At the end of a drone's arm, two plates lie 30 mm apart, each carrying a motor that pulls with up to 82 N. A speed controller stands upright at each side of them. This part holds one controller and keeps the plates apart.

Datum: the middle of the controller's mounting face; x along the arm, outward.

- Controller: 68 long, 31 high, 14 deep, 62 g, with M3 threads 6 mm deep at x = ±20, at mid-height.
- M3 bolts run through both plates at x = -36 and x = 31, 3.5 mm behind the face.
- Motor leads pass 10 mm behind the face; stay in front of them.
- Constant vibration, outdoors.
- The arm's tip should be as light as possible.
- 400 a year.

Two jobs give two features: pillars for the plate bolts and a thin wall for the controller.

The pillars are 5.5 x 7 mm in section and exactly 30 mm high, so the bolts clamp the plates on solid metal. The 3.2 mm bolt holes leave 1.15 mm of wall at the thinnest. At 7 mm deep, the pillars stay 3 mm clear of the motor leads.

Between them the wall is only 1.6 mm thick, since it carries 62 g. A window of 32 x 24 mm in its middle saves about 3 g and still leaves 2.3 mm beside the controller's screw holes. The screws go in from behind, so the controller is fitted before the mount joins the arm.

It is milled from 6061 and hollowed from the inner side. The long bolt holes are drilled in a jig, which keeps them square to the plates.

The part in FreeCAD (millimetres):

```python
"""Controller mount. The pod's side wall; the speed controller lies on its face y = 0."""

import FreeCAD as App
import Part
from FreeCAD import Vector

M3_CLEAR = 3.4
M3_CLOSE = 3.2
POD_GAP = 30
MOUNT_X, MOUNT_PILLAR, MOUNT_WEB, MOUNT_WINDOW = (-36, 31), (5.5, 7), 1.6, (32, 24)
ESC_SCREWS = (-20, 20)

mount = Part.makeBox(MOUNT_X[1] - MOUNT_X[0], MOUNT_WEB, POD_GAP,
                     Vector(MOUNT_X[0], -MOUNT_WEB, -POD_GAP / 2))
pillars = [Part.makeBox(*MOUNT_PILLAR, POD_GAP,
                        Vector(x - MOUNT_PILLAR[0] / 2, -MOUNT_PILLAR[1], -POD_GAP / 2))
           for x in MOUNT_X]
mount = mount.multiFuse(pillars).removeSplitter()

for x in MOUNT_X:
    mount = mount.cut(Part.makeCylinder(M3_CLOSE / 2, POD_GAP + 2,
                                        Vector(x, -MOUNT_PILLAR[1] / 2, -POD_GAP / 2 - 1)))
for x in ESC_SCREWS:
    mount = mount.cut(Part.makeCylinder(M3_CLEAR / 2, MOUNT_WEB + 2,
                                        Vector(x, 1, 0), Vector(0, -1, 0)))

window = Part.makeBox(MOUNT_WINDOW[0], MOUNT_WEB, MOUNT_WINDOW[1],
                      Vector(-MOUNT_WINDOW[0] / 2, -MOUNT_WEB, -MOUNT_WINDOW[1] / 2))
window = window.makeFillet(5, [e for e in window.Edges if e.BoundBox.YLength > MOUNT_WEB / 2])
mount = mount.cut(window)

result = mount
Part.show(result)
```
